Once a coil lies in its stator slot, something must close the mouth, hold the wires back and insulate them from the tooth tips. From the shaft's axis, the bore is at radius 35 and a rotor turns at radius 34.3. The mouth is 2.2 mm wide up to radius 36.2. There the slot opens to 4.0 mm between the faces of a 0.25 mm liner, and widens outward by 15°. The liner ends at that shoulder, so unless the two pieces lap, the joint between them is the shortest way for a leak to the iron. The core is 100 mm long, and the liner stands out 2.5 mm at each end. The closure is drawn in along the slot with the coil, at up to 120 °C in service. Yearly need: 72,000.

A flat strip would leave only an edge against the liner, where current could creep to the iron. This closure is a U instead. Its legs run 4.5 mm up inside the liner, from radius 36.2 to 40.7, and that lap becomes the creepage path at the joint. The shortest way to the iron is then round the liner's ends: 0.25 mm across its edge and 2.5 mm back to the core, 2.75 mm in all. A longer lap would not add to that.

The round back, about R2.2, settles between the tooth tips and centres itself on the mouth. It reaches in to radius 35.9, still 0.9 mm behind the stator's bore and 1.6 mm from the rotor.

The material is polyester film faced with aramid paper, good for 155 °C. At 0.35 mm it is stiff enough to be pushed along the slot and takes little room from the copper. Rectangles are cut on a steel-rule die and formed hot. The length of 105 mm matches the liner, so the lap is complete to both ends.

CAD program (build123d, mm):

```python
"""Slot wedge."""

from math import cos, radians, sin, tan
from build123d import *

SHEETS = 200
SHEET_T = 0.5
STACK_L = SHEETS * SHEET_T
SLOTS = 24
SLOT_SHOULDER = 36.2
TOOTH_W = 5
SLOT_ANGLE = 360 / SLOTS
LINER_T, LINER_CUFF = 0.25, 2.5
WEDGE_T, WEDGE_CENTRE, WEDGE_LAP = 0.35, 38.15, 4.5  # a U whose round back lies in the slot's mouth; its lap with the liner is the joint's creepage path to the iron


def polar(radius, angle):
    return radius * cos(radians(angle)), radius * sin(radians(angle))


def rise(height, angle):
    """How far a sloping flank leans over its height."""
    return height * tan(radians(angle))


def slot_half(radius, inset=0):
    """Half the width of a slot between its parallel-sided teeth."""
    return rise(radius, SLOT_ANGLE / 2) - (TOOTH_W / 2 + inset) / cos(radians(SLOT_ANGLE / 2))


LINER_L = STACK_L + 2 * LINER_CUFF
WEDGE_R, WEDGE_TIP = WEDGE_CENTRE * sin(radians(SLOT_ANGLE / 2)) - TOOTH_W / 2 - LINER_T, SLOT_SHOULDER + WEDGE_LAP


def wedge_room(inset):
    """What the slot wedge takes of the lined slot, smaller by inset at its back and legs."""
    half, (x, y) = slot_half(WEDGE_TIP, LINER_T + inset), polar(WEDGE_R - inset, 90 + SLOT_ANGLE / 2)
    with BuildSketch() as room:
        with BuildLine():
            Polyline((WEDGE_CENTRE + x, -y), (WEDGE_TIP, -half), (WEDGE_TIP, half), (WEDGE_CENTRE + x, y))
            ThreePointArc((WEDGE_CENTRE + x, y), (WEDGE_CENTRE - WEDGE_R + inset, 0), (WEDGE_CENTRE + x, -y))
        make_face()
    return room.sketch


with BuildPart() as wedge:
    extrude(wedge_room(0), LINER_L)
    extrude(wedge_room(WEDGE_T), LINER_L, mode=Mode.SUBTRACT)

result = wedge.part
```
